At the end of a toy motorcycle's side arm, this piece rolls on the floor while the arm tips the machine up to 16° either way. It turns at up to 600 rpm on a plastic post, 4.2 mm thick, that stands 1.7 mm out of the arm's inner face and has a 0.3 mm chamfer round its end. A cap with a head 5.2 mm across and 1.5 mm thick is pressed onto the post's end to hold it. The frame's wall is 4.9 mm from the arm's face, and the nearest part ahead allows a diameter of 16 mm. Behind the roller, a rib 2.9 mm high on the arm's inner face comes to 6.9 mm from the post's axis, so the diameter must stay under 13.5 mm. Expect 15 N when a child leans on the arm. Two go into each toy: 80,000 a year.

Because the machine leans while this rolls, a square edge would dig into the floor. I round both edges to 1.4 mm on a width of 3 mm, so nearly the whole tread is a half circle and touches the same way at any lean. The diameter is 12 mm.

Post and cap set the inside. The bore is 4.4 mm, 0.2 mm loose on the post. The cap's head would stand far out toward the frame, so it sinks into a recess 5.7 mm across and 1.7 mm deep. That leaves a bore 1.3 mm long with 0.4 mm of end play. Its lead-in takes 0.15 mm of that, and the post's chamfer another 0.3 mm when the roller lies against the cap, so at least 0.85 mm bears. At 15 N the pressure is then 15/(4.2 × 0.85) = 4.2 MPa. Dry plastic would not stand that at 600 rpm, but such a push stalls the toy: at a friction of 0.3 the roller drags with 0.3 × 15 × 2.1/6 = 1.6 N, and the motor drives with only 0.2 N. In a run the roller carries less than the toy's 70 g, or 0.7 N, so the pressure stays under 0.7/(4.2 × 0.85) = 0.2 MPa, light for a short toy run.

I mould it in clear polycarbonate, parted at the recess's floor and gated on the side face, so that no gate mark touches the floor.

The model, in build123d:

```python
"""Roller, drawn about its middle: Z points to the arm's inner face, and the cap's recess opens toward the frame."""

import math
from build123d import *

DRAFT = math.tan(math.radians(1))
PLAY = 0.2
POST_D = 4.2
POST_L = 1.7
CAP_D = 5.2
ROLLER_R = 6.0
ROLLER_W = 3.0
ROLLER_FLOOR = ROLLER_W / 2 - POST_L + 2 * PLAY  # of the cap's recess


def turned(at, profile, mode=Mode.ADD):
    """A round feature about an axis along Z; the profile is (radius, level)."""
    section = Face(Wire.make_polygon([(at[0] + r, at[1], level) for r, level in profile]))
    revolve(section, Axis((*at, 0), (0, 0, 1)), mode=mode)


def boss(at, d, tip, root, mode=Mode.ADD, draft=DRAFT):
    """A drafted cylinder, d across at level tip and wider at level root."""
    turned(at, [(0, tip), (d / 2, tip), (d / 2 + abs(root - tip) * draft, root), (0, root)], mode)


def socket(at, d, mouth, floor, lead=0.15):
    turned(at, [(0, mouth), (d / 2 + lead, mouth), (d / 2, mouth + math.copysign(lead, floor - mouth)), (d / 2, floor), (0, floor)], Mode.SUBTRACT)


with BuildPart() as roller:
    Cylinder(ROLLER_R, ROLLER_W)
    fillet(roller.edges().filter_by(GeomType.CIRCLE), ROLLER_W / 2 - 0.1)
    socket((0, 0), POST_D + PLAY, ROLLER_W / 2, -ROLLER_W / 2)
    boss((0, 0), CAP_D + 0.5, ROLLER_FLOOR, -ROLLER_W / 2, Mode.SUBTRACT)
    turned((0, 0), [(3.1, ROLLER_W / 2), (3.4, ROLLER_W / 2 - 0.3), (3.7, ROLLER_W / 2)], Mode.SUBTRACT)

result = roller.part
```
